The last moving link of a robot's wrist tilts ±130° between two fork cheeks, 75 mm apart, and carries the flange's reducer. Datum: the point where the tilt axis (y) and tool axis (x, rearward) cross.

- Tilt reducer's output at y 22: Ø48 pilot, six M4 on Ø27, Ø4 dowel. Its fixed Ø62 body ends at y 26.
- Opposite trunnion: flange on y −36, Ø36 spigot to −28, six M3 on Ø43.
- Flange reducer at x −64: Ø52 body, 26 deep, six M3 on Ø60.
- Rear cap at x 58: Ø44 spigot, four M3 on Ø56, and at its centre an M6 plug, the gear room's second grease port.
- Two meshing Ø24 bevel gears at the centre, in grease.
- The fork's Ø4 zero-pin hole, in the cheek on the tilt reducer's side, 46.5 below the tilt axis.
- The gauge that finds the flange's zero: a Ø4 pin in the front face, at y 28, 31 below the tool axis.

The fork's slot ends 108 behind the axis. Peak tilt torque is 43 N m. Low weight matters. 200 a year, for a splashed, dusty cell.

Two sets of bores cross at right angles here, and the gears between them mesh only if both axes meet. Almost every surface that matters is machined, so the housing is milled from a block of 6061-T6 and then painted. A casting would save little.

It is 72 mm wide, which leaves 1.5 beside each cheek. Seen from the side, an R53 disc round the tilt axis joins a block 122 × 80. The disc gives the zero-pin hole its metal, 46.5 from the axis, where the block ends at 40. R10.5 blends between the two suit the cutter.

On the tilt reducer's side, a Ø64 recess clears its fixed body by 1 mm, both round it and in front. A 5 mm floor remains behind the output. Its six M4 screws go in from the gear room: their heads reach Ø34 and pass through the trunnion's Ø36 bore.

The bore behind the rear cap narrows to Ø28 for the gears. A threaded port in the disc serves the grease.

The model, in CadQuery:

```python
"""Tilt housing."""

import math
import cadquery as cq

X, Y, Z = cq.Vector(1, 0, 0), cq.Vector(0, 1, 0), cq.Vector(0, 0, 1)
LEAD = 0.5  # lead-in chamfer on seats and spigots
THREAD_PITCH = {2.5: 0.45, 3: 0.5, 4: 0.7, 5: 0.8, 6: 1, 8: 1.25, 10: 1.5, 12: 1.75}
TAP_DRILL = {2.5: 2.05, 3: 2.5, 4: 3.3, 5: 4.2, 6: 5, 8: 6.8, 10: 8.5, 12: 10.2}
CLEAR = {2.5: 2.9, 3: 3.4, 4: 4.5, 5: 5.5, 6: 6.6, 8: 9, 10: 11, 12: 13.5}
DRILL_POINT = 140
SMALL_DOWEL = 4
ZERO_PIN = (4, 10)  # reamed holes in which a pin or a two-pin gauge finds each axis's zero
WAVE_5_FRONT, WAVE_5_OUTPUT = (62, 22), (48, 26)
WAVE_5_OUT_PCD, WAVE_5_OUT_SCREW, WAVE_5_OUT_COUNT, WAVE_5_DOWEL = 27, 4, 6, (27, 30)
WAVE_6_BACK, WAVE_6_PCD, WAVE_6_SCREW, WAVE_6_COUNT = (52, -26), 60, 3, 6
POCKET_Y = 48
TRUNNION_SPIGOT, TRUNNION_PCD, TRUNNION_COUNT = 36, 43, 6
TILT_R, TILT_HALF, TILT_HIGH, TILT_X, TILT_BLEND = 53, 36, 40, (-64, 58), 10.5
TILT_BORE, TILT_ROOM, TILT_FLOOR_Y, TILT_CAP_PCD = (44, 20), 28, 17, 56
TILT_GREASE_ANGLE, J5_ZERO_Z, J6_ZERO_AT = 245, -46.5, (28, -31)


def turned(outline, mouths, way):
    """Turns an outline of (radius, depth) points into a cutter at each mouth, running along way."""
    cutter = cq.Workplane("XZ").polyline(outline).close().revolve(360, (0, 0), (0, 1)).val()
    return [cutter.moved(cq.Plane(m, normal=way).location) for m in mouths]


def drilled(mouths, way, d, depth, core=None, extra=0):
    """Through holes, or blind ones if core gives the diameter of a drill that runs extra deeper."""
    outline = [(0, 0), (d / 2, 0), (d / 2, depth)]
    if core:
        tip = core / 2 / math.tan(math.radians(DRILL_POINT / 2))
        outline += [(core / 2, depth), (core / 2, depth + extra), (0, depth + extra + tip)]
    else:
        outline += [(0, depth)]
    return turned(outline, mouths, way)


def clear(mouths, way, screw, depth):
    return drilled(mouths, way, CLEAR[screw], depth)


def tapped(mouths, way, screw, depth, blind=True):
    return drilled(mouths, way, screw, depth, TAP_DRILL[screw] if blind else None, 3 * THREAD_PITCH[screw])


def reamed(mouths, way, d, depth, blind=True):
    return drilled(mouths, way, d, depth, d - 0.2 if blind else None, 0.6)


def seat(mouth, way, d, depth):
    r = d / 2
    return turned([(0, 0), (r + LEAD, 0), (r, LEAD), (r, depth), (0, depth)], [mouth], way)


def polar(r, angle):
    return r * math.cos(math.radians(angle)), r * math.sin(math.radians(angle))


def ring(centre, axis, pcd, count, start=0):
    """Points on a bolt circle about X or Y."""
    u, v = (Y, Z) if axis == X else (X, Z)
    points = [polar(pcd / 2, start + 360 * k / count) for k in range(count)]
    return [cq.Vector(centre) + u * a + v * b for a, b in points]


J5_OUTPUT_Y, J5_ROOM_Y = POCKET_Y - WAVE_5_OUTPUT[1], POCKET_Y - WAVE_5_FRONT[1] - 1
GREASE_WAY = ring((0, 0, 0), Y, 2, 1, TILT_GREASE_ANGLE)[0] * -1
TILT_HOLES = {
    "J6 pilot": seat((TILT_X[0], 0, 0), X, WAVE_6_BACK[0], 1 - WAVE_6_BACK[1]),
    "front bore": seat((TILT_X[0] + 1 - WAVE_6_BACK[1], 0, 0), X, TILT_ROOM, WAVE_6_BACK[1] - TILT_X[0] - 1),
    "gear room": seat((TILT_X[1] - TILT_BORE[1], 0, 0), X * -1, TILT_ROOM, TILT_X[1] - TILT_BORE[1]),
    "rear bore": seat((TILT_X[1], 0, 0), X * -1, *TILT_BORE),
    "trunnion pilot": seat((0, -TILT_HALF, 0), Y, TRUNNION_SPIGOT, TILT_HALF + TILT_FLOOR_Y),
    "J5 room": seat((0, TILT_HALF, 0), Y * -1, WAVE_5_FRONT[0] + 2, TILT_HALF - J5_ROOM_Y),
    "J5 pilot": seat((0, J5_ROOM_Y, 0), Y * -1, WAVE_5_OUTPUT[0], J5_ROOM_Y - J5_OUTPUT_Y),
    "J5 dowel": reamed(ring((0, J5_OUTPUT_Y, 0), Y, WAVE_5_DOWEL[0], 1, WAVE_5_DOWEL[1]), Y * -1, SMALL_DOWEL, J5_OUTPUT_Y - TILT_FLOOR_Y, False),
    "J5 zero pin": reamed([(0, TILT_HALF, J5_ZERO_Z)], Y * -1, *ZERO_PIN),
    "J6 zero pin": reamed([(TILT_X[0], *J6_ZERO_AT)], X, *ZERO_PIN),
    "grease plug": tapped(ring((0, 0, 0), Y, 2 * TILT_R, 1, TILT_GREASE_ANGLE), GREASE_WAY, 6, TILT_R - TRUNNION_SPIGOT / 2 + 2, False),
    "J6 screws": tapped(ring((TILT_X[0], 0, 0), X, WAVE_6_PCD, WAVE_6_COUNT, 30), X, WAVE_6_SCREW, 8),
    "cap screws": tapped(ring((TILT_X[1], 0, 0), X, TILT_CAP_PCD, 4, 45), X * -1, 3, 8),
    "trunnion screws": tapped(ring((0, -TILT_HALF, 0), Y, TRUNNION_PCD, TRUNNION_COUNT), Y, 3, 7.5),
    "J5 screws": clear(ring((0, TILT_FLOOR_Y, 0), Y, WAVE_5_OUT_PCD, WAVE_5_OUT_COUNT), Y, WAVE_5_OUT_SCREW, J5_OUTPUT_Y - TILT_FLOOR_Y),
}

housing = (
    cq.Workplane("XZ")
    .circle(TILT_R)
    .extrude(TILT_HALF, both=True)
    .union(
        cq.Workplane("XZ")
        .center(sum(TILT_X) / 2, 0)
        .rect(TILT_X[1] - TILT_X[0], 2 * TILT_HIGH)
        .extrude(TILT_HALF, both=True)
    )
)
housing = (
    housing.edges("|Y")
    .edges(cq.selectors.BoxSelector((-TILT_HIGH, -1, -TILT_HIGH - 1), (TILT_HIGH, 1, TILT_HIGH + 1)))
    .fillet(TILT_BLEND)  # the cutter's radius
    .edges("|Y and >X")
    .fillet(4)
)

for holes in TILT_HOLES.values():
    for hole in holes:
        housing = housing.cut(cq.Workplane(obj=hole))

result = housing
```
